- A stand that lifts a scanning lidar above a camera on the top deck of a robot car.
- Datum: the deck's top face, under the lidar's axis.
- Lidar: 60 g, 52 mm across, 32.5 mm high. Three M2.5 threads, 5 mm deep, at 15.7 mm radius: one forward, the others 120° apart. Its plug faces backward.
- The window starts 21.5 mm above the lidar's foot and the scan plane lies at 26.5 mm. The camera, 36 mm ahead of the axis, is 40 mm high. The window must see over it.
- Height limit for stand and lidar together: 80 mm.
- The deck is 2 mm aluminium and will be drilled to suit. The lidar's lead drops through it, 22 mm behind the axis.
- Knocks when the car hits a wall. 1,500 a year.

The window must start above 40 mm, so the stand has to be more than 18.5 mm high. I take 24 mm: the window clears the camera by 5.5 mm and the scan plane by 10.5 mm.

One sheet blank does it: 2 mm DC01 steel, laser cut as a ring with three arms, bent and powder coated. The ring, 24 mm inside and 36 mm outside, lies on the deck. The legs, 8 mm wide, rise at 23.5 mm radius, within the lidar's outline. Their tabs turn inward under its threads. One leg points forward, so plug and lead stay free behind.

The tabs hide the lidar's screws from above. The ring's three 3.4 mm holes therefore lie exactly below them: a key passes through to the screws first, then the same holes bolt the ring to the deck. Ring and tabs are drilled after bending, so that the holes line up. The tabs are bent before the legs, while the brake can still reach them.

CAD program (CadQuery, mm):

```python
"""Lidar riser."""

from math import cos, radians, sin
import cadquery as cq

CUT_CLEAR = {2.5: 2.9, 3: 3.4}  # medium clearance holes, in cut and bent sheet


def polar(radius, angle):
    return radius * cos(radians(angle)), radius * sin(radians(angle))


SHEET, BEND_R = 2, 2
RISER_H, RISER_RING, RISER_LEG_R, RISER_LEG_W = 24, (12, 18), 23.5, 8
RISER_TAB_R = 12
RISER_ANGLES = (90, 210, 330)
RISER_HOLES = [polar(RISER_RING[0] + SHEET + CUT_CLEAR[3] / 2, angle) for angle in RISER_ANGLES]
LIDAR_HOLES = RISER_HOLES  # a key reaches the lidar's screws through the ring's holes

root, outer = sum(RISER_RING) / 2, BEND_R + SHEET
inner_x = RISER_LEG_R - SHEET
leg = (
    cq.Workplane("XZ")
    .moveTo(root, 0)
    .lineTo(RISER_LEG_R - outer, 0)
    .tangentArcPoint((RISER_LEG_R, outer), relative=False)
    .lineTo(RISER_LEG_R, RISER_H - outer)
    .tangentArcPoint((RISER_LEG_R - outer, RISER_H), relative=False)
    .lineTo(RISER_TAB_R, RISER_H)
    .lineTo(RISER_TAB_R, RISER_H - SHEET)
    .lineTo(inner_x - BEND_R, RISER_H - SHEET)
    .tangentArcPoint((inner_x, RISER_H - SHEET - BEND_R), relative=False)
    .lineTo(inner_x, SHEET + BEND_R)
    .tangentArcPoint((inner_x - BEND_R, SHEET), relative=False)
    .lineTo(root, SHEET)
    .close()
    .extrude(RISER_LEG_W / 2, both=True)
)

riser = cq.Workplane("XY").circle(RISER_RING[1]).circle(RISER_RING[0]).extrude(SHEET)
for angle in RISER_ANGLES:
    riser = riser.union(leg.rotate((0, 0, 0), (0, 0, 1), angle))
riser = riser.cut(
    cq.Workplane("XY").pushPoints(RISER_HOLES).circle(CUT_CLEAR[3] / 2).extrude(SHEET)
)
riser = riser.cut(
    cq.Workplane("XY").workplane(offset=RISER_H)
    .pushPoints(LIDAR_HOLES).circle(CUT_CLEAR[2.5] / 2).extrude(-SHEET)
)

result = riser
```
